The rotor of a spot-welding head turns ±95° and guides two sprung plungers. 60 a year. Datum: its axis, and z = 0 at the housing's underside.

- Two bearings 45 x 58 x 7, at z 3 to 10 and 62 to 69.
- Drive: an 8 mm spindle from above, end at z 50, with a flat for an M4 screw at z 56; 2 N m peak.
- Plungers at (±15, 0) in flanged bushes 8 x 12, flange 10 x 1.5. The upper bush's flange rests at z 58. Spring barrels screw in from above, M12 x 1, 6.5 deep.
- Anti-turn pins at (6, -14) and (-6, 14), in the same bushes from below; pin tips rise to z 20.
- Switches M8 x 1 at (8, 13) and (-8, -13), from below up to z 16.5; their 6.5 mm plugs must pass through.
- A vane on top, underside at z 74, M3 screws at (-9, 16) and (-1, 16).

Spring force is up to 38 N each.

Both bearings must run true to each other, so the two 45 mm journals are turned in one chucking. They are 0.01 mm oversize for a light press. Between them the body is 48.5 mm, and its shoulders at z 10 and 62 locate the inner rings. Aluminium keeps the turning mass low, and the forces are small.

All bush bores are 8 mm and reamed in one set-up, so plungers and pins stay parallel. The plunger bores go right through. From above they open to M12 x 1, and the floor of that tapping hole at z 58 is the seat of the upper bush. Each plunger is thus guided over about 60 mm. The thread leaves only 1.5 mm of wall under the upper bearing, so the barrels must not be forced.

The pin bores stop at z 24, 4 mm above the pins. The switch threads run on as 7 mm ways for the plugs. A cross hole takes the M4 screw that bears on the spindle's flat.

The part in CadQuery (millimetres):

```python
"""Rotor."""

import math
import cadquery as cq


def grid(us, vs):
    return [(u, v) for u in us for v in vs]


PITCH = {3: 0.5, 4: 0.7, 5: 0.8, 6: 1, 8: 1.25, 10: 1.5}
RING_TIGHT = 0.01
LEAD_IN = 0.5
CENTRE = [(0, 0)]
HOUSING_H = 69
HOUSING_LIP = 3
HEAD_CAP_T = 3
ROTOR_BEARING = (45, 58, 7)  # 6809
ROTOR_D, ROTOR_ZS = 48.5, (-1, HOUSING_H + HEAD_CAP_T + 2)
SPINDLE_D = 8
SPINDLE_Z = 50
SPINDLE_SCREW_Z = 56
VANE_SCREWS = grid((-9, -1), [16])
SENSOR_WAY = 7
PLUNGER_AT, PIN_AT, DOWN_SWITCH_AT = (15, 0), (6, -14), (8, 13)  # the left side is the right one turned half round
BUSH_D = 8
BUSH_FLANGE_T = 1.5
PLUNGER_TRAVEL = 5
BARREL_SPIGOT = 12
BARREL_IN = 6.5
SEAT_T = 3
SEAT_Z = ROTOR_ZS[1] - BARREL_IN - PLUNGER_TRAVEL - SEAT_T
BARREL_TAP = ROTOR_ZS[1] - SEAT_Z + BUSH_FLANGE_T - 3
DOWN_SWITCH_TAP = 20


def both_ways(spot):
    return [spot, (-spot[0], -spot[1])]


def holes(spots, d, start, end):
    return cq.Workplane("XY", origin=(0, 0, start)).pushPoints(spots).circle(d / 2).extrude(end - start)


def tapped(spots, d, face, depth, pitch=None):
    """Blind threads, with the tap drill three pitches deeper; depth has the sign of the way in."""
    pitch = pitch or PITCH[d]
    drill = holes(spots, round(d - pitch, 1), face, face + depth + math.copysign(3 * pitch, depth))
    return holes(spots, d, face, face + depth).union(drill)


def turned(*outline):
    """Revolves an outline of (diameter, z) about Z."""
    return cq.Workplane("XZ").polyline([(d / 2, z) for d, z in outline]).close().revolve(360, (0, 0), (0, 1))


(low, top), journal = ROTOR_ZS, ROTOR_BEARING[0] + RING_TIGHT
shoulders = (HOUSING_LIP + ROTOR_BEARING[2], HOUSING_H - ROTOR_BEARING[2])
rotor = (
    turned((0, low), (journal - 2 * LEAD_IN, low), (journal, low + LEAD_IN), (journal, shoulders[0]), (ROTOR_D, shoulders[0]), (ROTOR_D, shoulders[1]),
           (journal, shoulders[1]), (journal, top - LEAD_IN), (journal - 2 * LEAD_IN, top), (0, top))
    .cut(holes(CENTRE, SPINDLE_D, top, SPINDLE_Z - 1))
    .cut(holes(both_ways(PLUNGER_AT), BUSH_D, low, top))
    .cut(tapped(both_ways(PLUNGER_AT), BARREL_SPIGOT, top, -BARREL_TAP, pitch=1))  # the upper bushes are seated on their floors
    .cut(tapped(VANE_SCREWS, 3, top, -7))
    .cut(holes(both_ways(PIN_AT), BUSH_D, low, 24))
    .cut(tapped(both_ways(DOWN_SWITCH_AT), 8, low, DOWN_SWITCH_TAP, pitch=1))
    .cut(holes(both_ways(DOWN_SWITCH_AT), SENSOR_WAY, low, top))
    .cut(cq.Workplane("XZ").center(0, SPINDLE_SCREW_Z).circle(4 / 2).extrude(-ROTOR_D))
)

result = rotor
```
